Design the lid over a robotic mower's keypad and height knob. All positions are from the middle of its hinge axis. The cover below has upward-open slots, 6.3 mm wide, 63.8 mm to each side. Two posts stand 147 mm ahead and 54 mm to each side; their tops are 16 mm below the axis and hold 6 x 3 mm magnets sunk by 1 mm. A fixed block under each side has its rear face 17.5 mm ahead of the axis and its top 23 mm below. A sight glass 12 mm across rises 4.6 mm above the axis at 35.5 mm ahead and 31 mm to the left. The knob, 36 mm across, has its middle 13 mm ahead and its top 17 mm below the axis. In front, a stop button's raised key, 76 mm wide, reaches back to 154 mm ahead, and its lower wings beside the key to 163.5 mm ahead. The lid lies flush in a crowned panel, whose middle line is about 10 mm above the axis at the hinge and falls to about 4 mm below it at 162 mm ahead. The opening is 130 mm wide, narrows to 122 mm at its rear and ends 16 mm behind the axis. Pads under the panel close the slots 3.25 mm above the axis. It must open with one finger, stay open by itself and stand sun and rain. Yearly need: 30,000.

ASA suits a visible outdoor piece, and one injection moulding can include the hinge. The skin is 2.4 mm thick and clears the sight glass by a little over 0.5 mm; a rim 8 mm deep stiffens it.

Two cheeks carry 6 mm stubs that drop into the slots. Each cheek reaches 18 mm below the axis and 31 mm behind it. At 105 degrees its lower edge stands upright against the block, and since the lid is then past centre it stays open. Two ribs tie the cheeks together at the hinge.

At the front, two feet rest on the posts and hold magnets flush with their ends. The 1 mm left between the magnets keeps the pull to an estimated 8 N. A notch 32 mm wide behind the stop key lets a fingertip under the edge.

The model, in build123d:

```python
"""Top lid, drawn shut in its place on the mower.

X runs from the nose to the tail, z is up, and the origin is on the ground under the drive axle.
The middle of the hinge axis, from which the brief measures, is at (219, 0, 248).
"""

import math
from functools import cache
from build123d import *

THIN = 2.4  # small covers
DRAFT = 1.0
FINE_DRAFT = 0.6  # ribs, bosses and cores
THIN_CORNER_R = 1.2
CROWN_R = 500  # radius across the spine
SPINE = [(-215, 132), (-179, 153.5), (-142, 173.5), (-107, 190), (-72, 204), (-35, 217), (18, 231), (76, 242), (140, 249), (207, 253), (287, 253), (345, 247), (400, 233)]
STATIONS = [-215, -202, -190, -179, -168, -156, -143, -129, -114, -97, -78, -57, -35, -10, 18, 47, 78, 112, 150, 192, 236, 280, 322, 362, 400]
LIFT = 5  # the panel and the lid stand this far over the spine
LID = [(57, 62, 2), (150, 64, 900), (230, 60, 4), (232, 0, 400)]
LID_RIM = 8
HINGE_X, HINGE_Z, HINGE_D = 219, 248, 6
SADDLE_Y = 63.8
LID_TAIL = (18, 31)  # how far its cheeks reach under the hinge and behind it
LID_PULL = (86, 16)  # a notch for a fingertip behind the stop key: to x, half width
LID_REST = (72, 54, 232)  # magnet catch
LID_OPEN = 105  # past centre, so that it stays open
STOP_KEY = [(29, 38, 4), (65, 38, 3)]
UP = (0, 0, 1)
SIDES = (-1, 1)


def tan(degrees):
    return math.tan(math.radians(degrees))


def along(rows, x):
    """The values of a table at x, on a smooth curve through its rows."""
    k = min(max(sum(row[0] <= x for row in rows) - 1, 0), len(rows) - 2)

    def slope(i, j):
        steps = [(b[0] - a[0], (b[j] - a[j]) / (b[0] - a[0])) for a, b in zip(rows[max(i - 1, 0):i + 1], rows[max(i - 1, 0) + 1:i + 2])]
        return sum(rate / h for h, rate in steps) / sum(1 / h for h, _ in steps)

    h = rows[k + 1][0] - rows[k][0]
    t = (x - rows[k][0]) / h
    return [(1 + 2 * t) * (1 - t) ** 2 * rows[k][j] + t * (1 - t) ** 2 * h * slope(k, j) + t * t * (3 - 2 * t) * rows[k + 1][j] + t * t * (t - 1) * h * slope(k + 1, j) for j in range(1, len(rows[0]))]


def mirrored(half):
    """A whole outline from its half at +y."""
    return [*half, *((p[0], -p[1], *p[2:]) for p in reversed(half) if p[1])]


def outline(corners, inset=0.0, plane=Plane.XY):
    """A closed wire through corners (x, y, radius), drawn in by inset."""
    points = [Vector(c[0], c[1]) for c in corners]
    turn = math.copysign(1, sum(a.cross(b).Z for a, b in zip(points, points[1:] + points[:1])))
    bends = []
    for k, p in enumerate(points):
        a, b = (p - points[k - 1]).normalized(), (points[(k + 1) % len(points)] - p).normalized()
        inward = Vector(-a.Y - b.Y, a.X + b.X) * turn
        p = p + inward * (inset / (1 + a.dot(b)))
        radius = corners[k][2] if len(corners[k]) > 2 else 0
        if radius:
            radius = max(radius - inset * turn * math.copysign(1, a.cross(b).Z), 0.4)
            half = math.acos(a.dot(b)) / 2
            reach = radius * math.tan(half)
            bends.append([p - a * reach, p + (b - a).normalized() * (radius / math.cos(half) - radius), p + b * reach])
        else:
            bends.append([p])
    edges = []
    for bend, following in zip(bends, bends[1:] + bends[:1]):
        if len(bend) == 3:
            edges.append(Edge.make_three_point_arc(*map(plane.from_local_coords, bend)))
        edges.append(Edge.make_line(plane.from_local_coords(bend[-1]), plane.from_local_coords(following[0])))
    return Wire(edges)


def stack(corners, *levels, plane=Plane.XY):
    """A solid ruled through levels (height, inset) of one outline."""
    return Solid.make_loft([outline(corners, inset, plane.offset(z)) for z, inset in levels], ruled=True)


def slab(corners, root, tip, inset=0.0, draft=DRAFT, plane=Plane.XY):
    """An outline raised from the height root to the height tip, narrowing by its draft."""
    if not draft:
        return Solid.extrude(Face(outline(corners, inset, plane.offset(root))), plane.z_dir * (tip - root))
    return stack(corners, (root, inset), (tip, inset + abs(tip - root) * tan(draft)), plane=plane)


def oblong(x0, x1, y0, y1, radius=0.0):
    return [(x0, y0, radius), (x1, y0, radius), (x1, y1, radius), (x0, y1, radius)]


def rod(at, way, d, length):
    return Solid.make_cylinder(d / 2, length, Plane(at, z_dir=way))


def cone(at, way, d0, d1, length):
    return Solid.make_cone(d0 / 2, d1 / 2, length, Plane(at, z_dir=way))


def boss(tip, way, d, length, draft=FINE_DRAFT):
    """A drafted boss, d across at its tip, whose root lies along way."""
    return cone(tip, way, d, d + 2 * length * tan(draft), length)


def turned(profile, at=(0, 0, 0), way=UP):
    """A profile of (radius, height) revolved about an axis."""
    ring = Solid.revolve(Face(Wire.make_polygon([(r, 0, z) for r, z in profile])), 360, Axis.Z)
    return ring.moved(Plane(at, z_dir=way).location)


def rib(a, b, root, tip, thick=1.6):
    """A drafted rib from the point a to the point b, thick at its tip."""
    run = Vector(*b) - Vector(*a)
    plane = Plane((*a, 0), x_dir=run, z_dir=UP)
    return slab(oblong(0, run.length, -thick / 2, thick / 2), tip, root, draft=-FINE_DRAFT, plane=plane)


def rim_of(shape, way):
    """The edges round the largest face that looks along way."""
    return max((face for face in shape.faces() if face.normal_at().dot(Vector(way)) > 0.8), key=lambda face: face.area).outer_wire().edges()


def coved(room, radius, way=UP):
    """A room whose ceiling, or floor, runs into its walls with a radius."""
    return room.solid().fillet(radius, rim_of(room, way))


def eased(corners, least):
    """An outline whose corners have the radius least, or more."""
    return [(x, y, max(radius, least)) for x, y, radius in corners]


def spine(x, y=0.0):
    """Height of the spine, the crowned surface that the panel and the lid follow."""
    return along(SPINE, x)[0] - y * y / (2 * CROWN_R)


@cache
def crown(lift):
    """All that lies under the spine's surface, raised by lift."""
    rings = []
    for x in STATIONS[5:]:
        rise = lift * math.hypot(1, (spine(x + 1) - spine(x - 1)) / 2)
        left, right = (x, -120, spine(x, 120) + rise), (x, 120, spine(x, 120) + rise)
        rings.append(Wire([Edge.make_bezier(left, (x, 0, 2 * spine(x) - spine(x, 120) + rise), right), *Wire.make_polygon([right, (x, 120, 120), (x, -120, 120), left], close=False).edges()]))
    return Solid.make_loft(rings)


def lid_plan(inset, least=0):
    notch = [(STOP_KEY[1][0] + 1.6, STOP_KEY[1][1] + 1.6, 3), (LID[0][0], STOP_KEY[1][1] + 1.6, 1)]
    return slab(mirrored(eased([*notch, *LID], least)), 225, 270, inset - 0.35)


def cheek_y(x):
    """The middle of the lid's cheek, which follows its side."""
    (x0, y0, _), (x1, y1, _) = LID[1:3]
    return y0 + (y1 - y0) * (x - x0) / (x1 - x0) - 1.7


def under_lid(*without):
    """All that lies under the lid's rim and inside it."""
    inside = lid_plan(1) & crown(LIFT - THIN / 2)
    return crown(LIFT - LID_RIM + 0.5).fuse(inside.cut(*without) if without else inside)


def lid_cheek(side):
    """A deep rib under the hinge. Its tail swings down, and stands upright against a block when the lid is open."""
    under, behind = LID_TAIL
    start, end, low = HINGE_X - 35, HINGE_X + behind, HINGE_Z - under
    profile = [(start, 262), (start, HINGE_Z - 2), (HINGE_X - 6, low), (HINGE_X, low), (end, low + behind * tan(LID_OPEN - 90)), (end + 0.3, 262)]
    blade = rib((start + 0.5, side * cheek_y(start + 0.5)), (end + 2, side * cheek_y(end + 2)), 258, low - 1, 2.6)
    return blade & slab(profile, -80, 80, draft=0, plane=Plane.XZ) & under_lid()


def lid_pull():
    return slab(oblong(LID[0][0], LID_PULL[0], -LID_PULL[1], LID_PULL[1], 6), 262, 230)


@cache
def make_lid():
    x, y, z = LID_REST
    with BuildPart() as lid:
        add((lid_plan(0) & crown(LIFT)) - crown(LIFT - LID_RIM))
        add(coved(lid_plan(2, 4) & crown(LIFT - THIN), THIN_CORNER_R), mode=Mode.SUBTRACT)
        add(lid_pull(), mode=Mode.SUBTRACT)
        # cheeks with the hinge stubs, and two feet that hold the catch magnets
        inner = cheek_y(HINGE_X)
        add([lid_cheek(side) for side in SIDES])
        add([rod((HINGE_X, side * inner, HINGE_Z), (0, side, 0), HINGE_D, SADDLE_Y + 2.2 - inner) for side in SIDES])
        add(Part([boss((x, side * y, z), UP, 9.6, 20) for side in SIDES]) & crown(LIFT - THIN / 2))
        # ribs from cheek to cheek
        add([rib((HINGE_X + step, -inner), (HINGE_X + step, inner), 262, HINGE_Z - 5, 1.4) & crown(LIFT - THIN / 2) for step in (-4, 4)])
        add([turned([(0, 0), (3.35, 0), (3.05, 0.3), (3.05, 3), (2.4, 3), (2.3, 8.5), (0, 8.5)], (x, side * y, z)) for side in SIDES], mode=Mode.SUBTRACT)
    return lid.part


result = make_lid()
```
